At the tip of each wing of a light aircraft, a propeller motor has to be joined to the wing's spar. The spar is a box tube, 14 mm thick and 40 mm fore and aft, with 1.5 mm walls. The datum is the point on the spar's centre line that the motor's axis passes through. Two 5.5 mm holes go through its thickness: one 10 mm ahead and 9 mm inboard of the datum, the other 10 mm aft and 9 mm outboard. The motor's 5 mm plate must lie flat on a face 67.5 mm ahead of the datum, and has two M5 clearance holes 10 mm inboard and outboard of it. The propeller pulls or pushes with up to 120 N, and the motor's torque peaks at 6.5 N m. Stay within 35 mm of the motor's axis, because a cover goes round it, and end less than 22 mm inboard, where the wing's skin stops. 24 a year.

Thrust and torque have to go from a flat plate into a thin tube 47.5 mm behind it. A fork that straddles the tube does this with through bolts and leaves the tube uncut. It is milled from 6061-T6, since the outline and the slot come out in one profile cut.

The block is 24 × 36 mm and 87.5 mm long. A slot of 14.1 mm takes the 14 mm spar with 0.1 mm of play and leaves cheeks of 4.95 mm. It runs on 25 mm past the spar's front, which removes metal that nothing needs.

The solid head in front is 22 mm deep and holds two M5 threads of 12 mm. The peak torque loads these screws with 6.5 / 0.020 = 325 N each across, and thrust with 60 N along. Two M5 bolts go through cheeks and spar on the diagonal of the given holes. Nothing inside the hollow spar props it against them: each bolt sits 9.25 mm from a side wall, and a cheek's section modulus across the holes is 125 mm³. The usual 5 N m, about 5 kN a bolt, would bend the cheeks with 5000 × 9.25 / 125 = 370 MPa, past the 276 MPa at which 6061-T6 yields, and dent the spar. Tighten them to 2 N m beyond the drag of their lock nuts: that is 2 kN and 148 MPa, and friction still holds about 4 × 0.15 × 2000 = 1200 N against the thrust of 120 N. The 36 mm height ends 18 mm inboard, clear of the wing's skin.

The part in CadQuery (millimetres):

```python
"""Motor bracket. The origin is the datum; Y points aft, Z outboard along the wing."""

import cadquery as cq

SIDES = (-1, 1)
PITCH = {3: 0.5, 4: 0.7, 5: 0.8, 6: 1, 8: 1.25}
CLEAR = {3: 3.4, 4: 4.5, 5: 5.5, 6: 6.6, 8: 9}
WING_SPAR = (14, 40, 1.5)
BRACKET, BRACKET_FRONT, BRACKET_BOLTS, BRACKET_SCREW = (24, 36), -67.5, [(-10, -9), (10, 9)], 10


def drilled_depth(d, depth):
    """How deep the drill's full diameter goes: on under a blind thread."""
    return depth + 3.5 * PITCH[d]


def drill_size(d):
    return round(d - PITCH[d], 1)


def tapped_hole(d, depth):
    drill, deep = drill_size(d), drilled_depth(d, depth)
    return (
        cq.Workplane("XY")
        .polyline([
            (0, 0),
            (d / 2, 0),
            (d / 2, depth),
            (drill / 2, depth),
            (drill / 2, deep),
            (0, deep + 0.3 * drill),
        ])
        .close()
        .revolve(360, (0, 0), (0, 1))
    )


(w, h), slot = BRACKET, WING_SPAR[0] + 0.1

bracket = (
    cq.Workplane("XY", origin=(0, BRACKET_FRONT, 0))
    .box(w, WING_SPAR[1] / 2 - BRACKET_FRONT, h, centered=(True, False, True))
    .cut(cq.Workplane("XY").slot2D(76 + slot, slot, 90).extrude(h, both=True))
    .cut(cq.Workplane("YZ").pushPoints(BRACKET_BOLTS).circle(CLEAR[5] / 2).extrude(w, both=True))
)
for s in SIDES:
    bracket = bracket.cut(tapped_hole(5, 12).translate((0, BRACKET_FRONT, s * BRACKET_SCREW)))

result = bracket
```
